Installers wire a data jack by colour, and the code has to be in view between the two rows of wire slots while they work. This piece carries that print.

- It lies on a flat polycarbonate floor, 8.6 mm between the rows and 14.1 mm between two side recesses, which must stay clear.
- Four slots open onto each long side, at 2.6 and 5.8 mm either side of the centre; the print must line up with them.
- Wires are drawn across it during termination and stay lying over it.
- Dry indoor use for the life of the installation; applied at the end of assembly.
- 2,000,000 a year.

The floor leaves 14.1 x 8.6 mm, and the print needs as much of that as it can get. The label is 13.6 x 7.8 mm, which leaves 0.25 mm at each end and 0.4 mm along each row for placing it. Its length spans the outermost slots at 5.8 mm from the centre, so every wire's colour can stand beside its own slot.

The material is adhesive PET film, 0.1 mm thick. It resists rubbing by the wires better than paper and takes almost no height from them. The corners have a 0.5 mm radius, because a square corner is the first to lift when a wire is dragged over it. The outline is a plain rounded rectangle that a steel-rule die cuts in one stroke.

CAD program (CadQuery, mm):

```python
"""Label."""

import cadquery as cq

LABEL_W, LABEL_H, LABEL_T, LABEL_R = 13.6, 7.8, 0.1, 0.5

result = (
    cq.Workplane("XY")
    .rect(LABEL_W, LABEL_H)
    .extrude(LABEL_T)
    .edges("|Z")
    .fillet(LABEL_R)
)
```
